200,000 a year of these pivots are needed, four in each monitor arm. Each one joins an eye of the arm's upper link to a cast aluminium cheek, and the link swings on it through 75°.

Measure outward from the cheek's face. The eye's plastic bush has an 8 mm bore, and bush and eye end at 4.5 mm. Allow 0.15 mm of play on the diameter and 0.3 mm endways. The eye's bush seat is 10 mm across, and the link must not slip off over the pivot. Outside the eye is a recess 13 mm across, closed by a cap whose inner face is at 6.2 mm and whose rim leaves 11.1 mm across for the pivot.

The cheek is 6.4 mm thick and tapped M5. A gas spring moves just behind it, so nothing may stick through. The link loads the pivot crosswise with 600 N, centred 2.4 mm from the cheek. Assembly is from outside, with a hex key.

A shoulder screw does this in one piece: the shoulder is the bearing, the head keeps the link on, and the thread holds it in the cheek. The thread goes in with threadlocker, for the link's swing could work a dry screw loose and let the screen drop. I cold-head it from 23MnB4, roll the M5 thread and harden it to class 8.8, with zinc plating.

The shoulder is 7.85 mm across and 4.8 mm long. It seats on the cheek, so tightening can't pinch the link. The head is 10.5 mm across, wider than the bush's seat, but only 1 mm thick, so it stays 0.4 mm below the cap. A 4 mm socket needs more depth than that, so it is 3 mm deep and runs on into the shoulder.

The thread ends 6.4 mm in, level with the cheek's inner face. A 3.9 mm neck under the shoulder is the weak spot. Without any preload it would see about 600 × 3.2 / 5.8 = 330 MPa, against a yield of 640.

The part in FreeCAD (millimetres):

```python
"""Upper screw."""

import math

import FreeCAD as App
import Part
from FreeCAD import Vector

PLAY = 0.2
END_PLAY = 0.3
PIVOT_PLAY = 0.15
CHEEK = 12.5
LINK_FLANGE = 0.8
LINK_IN = CHEEK + LINK_FLANGE + PLAY
UPPER_EYE = 3.5
PIVOT_D = 8
PIVOT_HEAD = 10.5
PIVOT_THREAD = 6.4


def hexagon(across, depth):
    """A hexagon below z = 0."""
    r = across / 2 / math.cos(math.pi / 6)
    points = [
        Vector(r * math.cos(i * math.pi / 3), r * math.sin(i * math.pi / 3), 0) for i in range(6)
    ]
    return Part.Face(Part.makePolygon(points + points[:1])).extrude(Vector(0, 0, -depth))


def headed(steps, key, socket):
    """A screw from its steps (diameter, top, bottom), head first, with a hex socket."""
    cylinders = [
        Part.makeCylinder(d / 2, top - bottom, Vector(0, 0, bottom)) for d, top, bottom in steps
    ]
    screw = cylinders[0].multiFuse(cylinders[1:]).removeSplitter()
    ends = steps[0][1], steps[-1][2]
    rims = [
        e
        for e in screw.Edges
        if isinstance(e.Curve, Part.Circle)
        and any(abs(e.Curve.Center.z - z) < 1e-6 for z in ends)
    ]
    screw = screw.makeChamfer(0.5, rims)
    return screw.cut(hexagon(key, socket).translated(Vector(0, 0, steps[0][1])))


def pivot_steps(shoulder, head=1):
    """A shoulder that seats on the cheek at z = 0, with an M5 thread below it."""
    steps = [(PIVOT_D - PIVOT_PLAY, shoulder, 0), (3.9, 0, -0.8), (5, -0.8, -PIVOT_THREAD)]
    return [(PIVOT_HEAD, shoulder + head, shoulder)] + steps if head else steps


UPPER_SCREW = pivot_steps(LINK_IN - CHEEK + UPPER_EYE + END_PLAY), 4, 3

result = headed(*UPPER_SCREW)
Part.show(result)
```
